Both sides of a robot's wrist are open, one onto a belt drive and the other onto coiled leads and plugs, and each needs a lid that keeps out grinding dust and stands knocks. The two flat seats are mirror images: 100 mm high, rounded at 50 mm radius about the wrist's axis in front, and ending at a step 187 mm behind it. M4 threads lie 105 and 22 mm behind the axis, 44 up and down, and 44.5 in front of it on the centreline. What stands inside reaches 16 mm off the seat and 37 mm from the centreline, and a gasket 0.8 mm thick when tightened goes between. With two on each robot, 800 a year are wanted.

The seats are mirror images, and their holes are symmetrical about the centreline. A cover that is the same above and below therefore fits either side, and one pattern serves all 800. I sand-cast it in A356 over a flat core; a die for a plain lid is not worth its price at this number.

The outside is 21 mm high, with a 4 mm roof. That leaves 17 mm inside, or 17.8 with the gasket, over parts that reach 16. The pocket is 77 mm wide at the mouth, so the long sides are about 11.5 mm thick. They carry the screws without separate bosses and give the gasket a broad rim.

Screw heads are sunk to a seat 9 mm above the rim, out of the way of knocks. An M4 x 16 then enters its thread by 6.2 mm, one and a half diameters. Only the rim is faced and the five holes drilled and counterbored.

CAD program (OpenSCAD, mm):

```openscad
// Wrist cover.

$fn = 96;

WRIST_Y = 750;  // the wrist's axis, measured along the forearm, as is FORK_FLANGE_END, the step behind the seat
LIGHT_STOCK = 2;  // left on the rim for facing
CLEARANCE = 4.5;  // for the M4 screws
WRIST_R = 50;
FORK_FLANGE_END = 563;
COVER_T = 21;
COVER_WALL = 4;
COVER_POCKET = 38;
COVER_SCREWS = [[-105, 44], [-105, -44], [-22, 44], [-22, -44], [44.5, 0]];

COVER_REAR = FORK_FLANGE_END + 0.5 - WRIST_Y;
// front radius, rear edge and corner radius
COVER_RIM = [WRIST_R + 0.1, COVER_REAR, 12];
COVER_MOUTH = [COVER_POCKET + 0.5, COVER_REAR + 4.5, 7];

COVER_SEAT = 9;
COVER_HEAD = 7.5;  // counterbore diameter

// A round boss of radius r at its foot, narrowing by its draft, with a rounded top edge.
module drafted_round(r, h, draft, fillet) {
    steps = 24;
    centre = r - (h - fillet) * tan(draft) - fillet / cos(draft);
    rotate_extrude()
        polygon(concat(
            [[0, 0], [r, 0]],
            [for (i = [0:steps])
                let (a = draft + (90 - draft) * i / steps)
                [centre + fillet * cos(a), h - fillet + fillet * sin(a)]],
            [[0, h]]
        ));
}

// Round at the front, with two rounded corners at the rear.
module cover_body(outline, h, draft, fillet) {
    r = outline[0];
    rear = outline[1];
    corner = outline[2];
    hull() {
        drafted_round(r, h, draft, fillet);
        for (side = [-1, 1])
            translate([rear + corner, side * (r - corner), 0])
                drafted_round(corner, h, draft, fillet);
    }
}

module cover_room() {
    translate([0, 0, -LIGHT_STOCK])
        cover_body(COVER_MOUTH, COVER_T - COVER_WALL + LIGHT_STOCK, 2, 3, $fn = 192);
}

// A side cover as cast; x runs forward from the wrist's axis and z = 0 is its rim.
module cover_form() {
    translate([0, 0, -LIGHT_STOCK])
        cover_body(COVER_RIM, COVER_T + LIGHT_STOCK, 2.5, 7, $fn = 192);
}

// The milled face of the rim: all below z = 0 is gone.
module rim() {
    translate([COVER_REAR - 3, -WRIST_R - 3, -LIGHT_STOCK - 1])
        cube([WRIST_R - COVER_REAR + 6, 2 * WRIST_R + 6, LIGHT_STOCK + 1]);
}

module screws() {
    for (p = COVER_SCREWS)
        translate([p[0], p[1], 0]) {
            translate([0, 0, -1])
                cylinder(d = CLEARANCE, h = COVER_SEAT + 2);
            translate([0, 0, COVER_SEAT])
                cylinder(d = COVER_HEAD, h = COVER_T - COVER_SEAT + 1);
        }
}

difference() {
    cover_form();
    cover_room();
    rim();
    screws();
}
```
